Design the needle that sets a nitrogen flow of 24 l/min in one valve of a load lock and 13 l/min in another, from 1 bar over room pressure down to room pressure, and that shuts by hand and can't be screwed out. It closes a 2 mm port in soft 316L; above the port's edge, a bronze bonnet has a 6 mm bore from 2.3 to 12.8 mm, to be sealed with a 3.5 × 1.5 mm O-ring, and an M5 × 0.5 thread from there to 18.8 mm, while the shut knob begins at 19.3 mm with a 4 mm bore 11 mm deep and an M3 set screw 5.5 mm up. With 100 load locks a year and two valves in each, 200 are needed.

Flow at this pressure ratio is choked, so the open area sets it: 24 / (12 × 2 bar absolute × 0.7) = 1.4 mm². A taper of 20° gives that at 1.5 mm of lift, three turns of the M5 × 0.5 thread, and about 0.8 mm² for 13 l/min at half the lift. The tip is 1.2 mm thick and reaches 2.3 mm into the port, so it still meters at both settings.

I turn it from 17-4PH, which is harder than the port's edge and keeps its taper. The body is 5.96 mm thick, with a groove on a 3.6 mm core that squeezes the ring by 20%; the ring's friction also holds the setting. Its shoulder is wider than the thread and meets the end of the bonnet's bore after 4 mm, so the needle goes in from below and stays in.

The knob's end is 3.96 mm thick and slips up through the thread. A flat 0.48 mm deep keeps the set screw's burr out of the knob's fit.

The model, in CadQuery:

```python
"""Metering needle."""

import math
import cadquery as cq

LEAD_IN = 0.5
UNDERCUT_L = 2
UNDERCUT_DEEP = 1.6
SLIP = 0.04  # comes off a shaft that slips into a reamed or bored hole
SMALL_GROOVE_W = 2
SMALL_GROOVE_DEEP = 1.2
METERING_FLOOR = 3.2
METERING_PORT = 2
NEEDLE_TIP, NEEDLE_ANGLE, NEEDLE_D, NEEDLE_ROOT, NEEDLE_SHOULDER, NEEDLE_GROOVE = 1.2, 20, 6, 6.5, 12, 8.5
NEEDLE_THREAD_D, NEEDLE_THREAD_PITCH = 5, 0.5
NEEDLE_END = 4
NEEDLE_END_L = 10
NEEDLE_FLAT = 1.5
NEEDLE_FLAT_L = 5
KNOB_Z = 22.5
KNOB_SCREW_Z = 5.5


def turned(*profile):
    """A closed profile of (diameter, z), turned about z."""
    return (
        cq.Workplane("XZ")
        .polyline([(d / 2, z) for d, z in profile])
        .close()
        .revolve(360, (0, 0), (0, 1))
    )


def ring_groove(d, core, low, width):
    """The profile of an O-ring's groove in a piston or stem, upward."""
    return [(d, low), (core, low), (core, low + width), (d, low + width)]


def make_metering_needle():
    """As it stands when shut, with the port's edge at z = 3.2. It goes into the bonnet from below, so that it can't be screwed out."""
    taper, d, end, top = 2 * math.tan(math.radians(NEEDLE_ANGLE / 2)), NEEDLE_D - SLIP, NEEDLE_END - SLIP, KNOB_Z + NEEDLE_END_L
    tip = METERING_FLOOR - (METERING_PORT - NEEDLE_TIP) / taper
    root = NEEDLE_THREAD_D - UNDERCUT_DEEP * NEEDLE_THREAD_PITCH
    relief = NEEDLE_SHOULDER + UNDERCUT_L * NEEDLE_THREAD_PITCH

    needle = turned(
        (0, tip),
        (NEEDLE_TIP, tip),
        (NEEDLE_TIP + taper * (NEEDLE_ROOT - tip), NEEDLE_ROOT),
        (d, NEEDLE_ROOT),
        *ring_groove(d, NEEDLE_D - 2 * SMALL_GROOVE_DEEP, NEEDLE_GROOVE, SMALL_GROOVE_W),
        (d, NEEDLE_SHOULDER),
        (root, NEEDLE_SHOULDER),
        (root, relief),
        (NEEDLE_THREAD_D, relief),
        (NEEDLE_THREAD_D, KNOB_Z - (NEEDLE_THREAD_D - root) / 2),
        (end, KNOB_Z),
        (end, top - LEAD_IN),
        (end - 2 * LEAD_IN, top),
        (0, top),
    )
    flat = cq.Workplane(origin=(0, NEEDLE_FLAT, KNOB_Z + KNOB_SCREW_Z)).box(
        NEEDLE_FLAT_L + 2, NEEDLE_END - NEEDLE_FLAT, NEEDLE_FLAT_L, centered=(True, False, True)
    )
    return needle.cut(flat)


result = make_metering_needle()
```
